- Leads drink from a jar's wall through a valve to a spout. 100,000 a year.
- Datum: the vertical valve axis, at the bonnet's lower edge.
- Bonnet: screws on from above with a 20 x 1.5 thread, and has a ceiling at +6 mm.
- Valve cup: its 18.4 mm rim, 1.8 mm thick, is clamped under that ceiling with about a fifth of squeeze. Its nose is 8.4 mm in diameter, with a 45 degree tip that narrows to 5.5 mm at -20 mm. The nose rises 4 mm and must stay upright.
- Wall: a 17 mm hole with a horizontal axis, 53 mm above the table. The stack is 4 mm washer, 4.5 mm glass, 4 mm washer, and a 9 mm nut with a 16 x 1.5 thread.
- A glass 80 mm wide hangs under the spout, in front of the jar.
- A 40 N push acts down, 43 mm ahead of the valve axis.
- Cold, acidic drinks, up to 40 °C.

Chamber, inlet and spout meet in one piece, so I mould it in ABS and chrome plate the outside only. The bores, the spigot's end and the shank must be stopped off before plating and stay bare ABS: chrome hardly reaches into the bores, and acidic drinks would dissolve nickel and copper from the layers beneath it. Two halves form both outer threads, and three drafted cores form the bores. The chamber's core makes the seat, so no parting line crosses it.

The seat is a 45 degree cone above a 5.5 mm bore, which the nose meets with 0.5 mm of squeeze. Three ribs leave a 9 mm circle round the 8.4 mm nose and keep it upright. The spigot ends at +4.6 mm, so the 1.8 mm rim is clamped to 1.4 mm.

The valve axis stands 44 mm ahead of the glass, room for half an 80 mm tumbler. A 30 mm flange backs the outer washer, and the 23 mm shank takes the whole 21.5 mm stack.

Where the shank's thread starts, the push bends it with at most 40 × 92 = 3,700 N mm. At the thread's root that gives about 18 MPa, well under the yield of ABS.

The model, in FreeCAD:

```python
"""Tap body."""

import FreeCAD as App
import Part
from FreeCAD import Vector
from math import radians, sin, tan

BODY_R, SPOUT_R, SPOUT_Z = 11.8, 7.8, -33.5
BODY_WAIST = [(11.4, -8), (10.2, -14.5), (8.2, -20), (7.4, -25)]
INLET_Z, INLET_L, INLET_R, BLEND = -9, 37, (7.5, 9.3), 0.8
RING_Y, RING_R, RING_W = 21.5, 9.3, 2.4
FLANGE_D, FLANGE_T = 30, 3
SHANK_D, SHANK_L, SHANK_PLAIN, SHANK_TURNS = 16, 23, 8, 8  # thread 16 x 1.5
SPIGOT_D, SPIGOT_H, SPIGOT_THREAD_Z, SPIGOT_TURNS = 20, 4.6, 0.9, 2  # thread 20 x 1.5
PITCH = 1.5
THREAD_DEPTH = 0.7
THREAD_CREST = 0.3
INLET_BORE, MOUTH_BORE, SEAT_R, SEAT_Z = 10, 11, 2.75, -19.5
CHAMBER = [(SEAT_R, SEAT_Z), (SEAT_R + 3.8, SEAT_Z + 3.8), (7.8, -10), (8, SPIGOT_H)]
GUIDES, GUIDE_R, GUIDE_T, GUIDE_TOP = 3, 4.5, 1.4, -12.6  # ribs above the seat guide the cup's nose, so that the stem can't cock
DRAFT = tan(radians(0.6))
FLANGE_BACK = INLET_L + FLANGE_T
SHANK_END = FLANGE_BACK + SHANK_L
SHANK_THREAD_Y = FLANGE_BACK + SHANK_PLAIN + PITCH
ORIGIN, X_AXIS, Z_AXIS = Vector(0, 0, 0), Vector(1, 0, 0), Vector(0, 0, 1)


def arc(start, centre, end):
    """The shorter arc about the centre from start to end."""
    radius = (start - centre).Length
    middle = ((start - centre) + (end - centre)).normalize()
    return Part.Arc(start, centre + middle * radius, end).toShape()


def outline(*corners):
    """A polygonal face in the XZ plane; a corner's third number is its radius. The last corner is sharp."""
    points = [Vector(c[0], 0, c[1]) for c in corners]
    edges = []
    last = points[-1]
    for i, corner in enumerate(corners):
        point = start = end = points[i]
        if len(corner) == 3:
            radius = corner[2]
            back = (points[i - 1] - point).normalize()
            ahead = (points[i + 1] - point).normalize()
            half = back.getAngle(ahead) / 2
            start = point + back * (radius / tan(half))
            end = point + ahead * (radius / tan(half))
            centre = point + (back + ahead).normalize() * (radius / sin(half))
        edges.append(Part.LineSegment(last, start).toShape())
        if len(corner) == 3:
            edges.append(arc(start, centre, end))
        last = end
    return Part.Face(Part.Wire(edges))


def touch(curve, height, radius):
    """The parameter at which a circle inside the falling curve, with its centre at the height, touches it."""
    low, high = curve.FirstParameter, curve.LastParameter
    for _ in range(50):
        u = (low + high) / 2
        if curve.valueAt(u).z - radius * curve.tangentAt(u).x > height:
            low = u
        else:
            high = u
    return (low + high) / 2


def housing_profile(top_radius, mouth_radius):
    """The valve housing and spout, with the rounded corners at the top of the body and at the mouth."""
    spline = Part.BSplineCurve()
    spline.interpolate([Vector(x, 0, z) for x, z in [(BODY_R, 0), *BODY_WAIST, (SPOUT_R, SPOUT_Z)]])
    curve = spline.toShape()
    first = touch(curve, -top_radius, top_radius)
    last = touch(curve, SPOUT_Z + mouth_radius, mouth_radius)
    waist = spline.toShape(first, last)
    start, end = curve.valueAt(first), curve.valueAt(last)
    top = Vector(start.x + top_radius * curve.tangentAt(first).z, 0, 0)
    mouth = Vector(end.x + mouth_radius * curve.tangentAt(last).z, 0, SPOUT_Z)
    straight = Part.makePolygon([
        mouth, Vector(0, 0, SPOUT_Z), Vector(0, 0, SPIGOT_H), Vector(spigot, 0, SPIGOT_H), Vector(spigot, 0, 0), top])
    return Part.Wire([
        arc(top, top - Z_AXIS * top_radius, start),
        waist,
        arc(end, mouth + Z_AXIS * mouth_radius, mouth),
        *straight.Edges,
    ])


def thread(d, start, turns):
    """Half turns of a right-hand thread about z, from +y at the height start."""
    root, crest, top = d / 2 - THREAD_DEPTH - 0.1, d / 2, THREAD_CREST / 2
    foot = top + (crest - root) * tan(radians(30))
    corners = [(root, -foot), (crest, -top), (crest - 2 * top * DRAFT, top), (root, foot), (root, -foot)]
    profile = Part.makePolygon([Vector(x, 0, z) for x, z in corners])
    helix = Part.Wire(Part.makeHelix(PITCH, PITCH / 2, d / 2))
    half = helix.makePipeShell([profile], True, True)
    return [
        half.rotated(ORIGIN, Z_AXIS, 90 + 180 * k).translated(Vector(0, 0, start + k * PITCH / 2))
        for k in range(round(2 * turns))
    ]


def along_inlet(shape):
    """The shape moved from the z axis to the axis of the inlet."""
    return shape.rotated(ORIGIN, X_AXIS, -90).translated(Vector(0, 0, INLET_Z))


def tap_cores():
    """The valve chamber with its seat and guides, the spout's bore and the inlet's bore."""
    lean = (GUIDE_TOP - SEAT_Z) * DRAFT
    guide = Part.makeWedge(
        -GUIDE_T / 2, SEAT_Z, GUIDE_R, GUIDE_R + lean, -GUIDE_T / 2 + lean,
        GUIDE_T / 2, GUIDE_TOP, GUIDE_R + BODY_R, GUIDE_R + BODY_R - lean, GUIDE_T / 2 - lean,
    ).rotated(ORIGIN, X_AXIS, 90)
    inner_top = max(guide.Edges, key=lambda e: e.CenterOfMass.y + e.CenterOfMass.z)
    guide = guide.makeFillet(0.5, [inner_top])
    chamber = outline((0, SEAT_Z), *CHAMBER, (0, SPIGOT_H)).revolve(ORIGIN, Z_AXIS, 360)
    for k in range(GUIDES):
        chamber = chamber.cut(guide.rotated(ORIGIN, Z_AXIS, k * 360 / GUIDES))
    spout = outline(
        (0, SPOUT_Z), (MOUTH_BORE / 2, SPOUT_Z), (MOUTH_BORE / 2 - 0.3, SEAT_Z - 1.5, 1),
        (SEAT_R + 0.1, SEAT_Z - 1), (SEAT_R, SEAT_Z), (0, SEAT_Z)).revolve(ORIGIN, Z_AXIS, 360)
    inlet = Part.makeCone(
        INLET_BORE / 2, INLET_BORE / 2 + SHANK_END * DRAFT, SHANK_END, Vector(0, 0, INLET_Z), Vector(0, 1, 0))
    return chamber, spout, inlet


spigot, shank, plain = SPIGOT_D / 2 - THREAD_DEPTH, SHANK_D / 2 - THREAD_DEPTH, FLANGE_BACK + SHANK_PLAIN
threads = thread(SPIGOT_D, SPIGOT_THREAD_Z, SPIGOT_TURNS) + [along_inlet(t) for t in thread(SHANK_D, SHANK_THREAD_Y, SHANK_TURNS)]

# valve housing and spout
housing = Part.Face(housing_profile(0.3, 0.8)).revolve(ORIGIN, Z_AXIS, 360)

# inlet, flange and shank; their end faces lean for draft
inlet = outline(
    (0, 0), (INLET_R[0], 0), (INLET_R[1], INLET_L, 0.5), (FLANGE_D / 2, INLET_L + 0.3, 1.2), (FLANGE_D / 2, FLANGE_BACK - 0.2),
    (SHANK_D / 2, FLANGE_BACK), (SHANK_D / 2, plain), (shank, plain + THREAD_DEPTH), (shank, SHANK_END - 0.1),
    (INLET_BORE / 2, SHANK_END), (0, SHANK_END)).revolve(ORIGIN, Z_AXIS, 360)
ring = Part.makeTorus(RING_R - RING_W / 2, RING_W / 2, Vector(0, 0, RING_Y))
inlet = along_inlet(inlet.fuse(ring))

body = housing.fuse(inlet)
meeting = [e for e in body.Edges if 1 < e.CenterOfMass.y < BODY_R + 1]  # where the inlet meets the housing
body = body.makeFillet(BLEND, meeting).fuse(threads)
for core in tap_cores():
    body = body.cut(core)

result = body
Part.show(result)
```
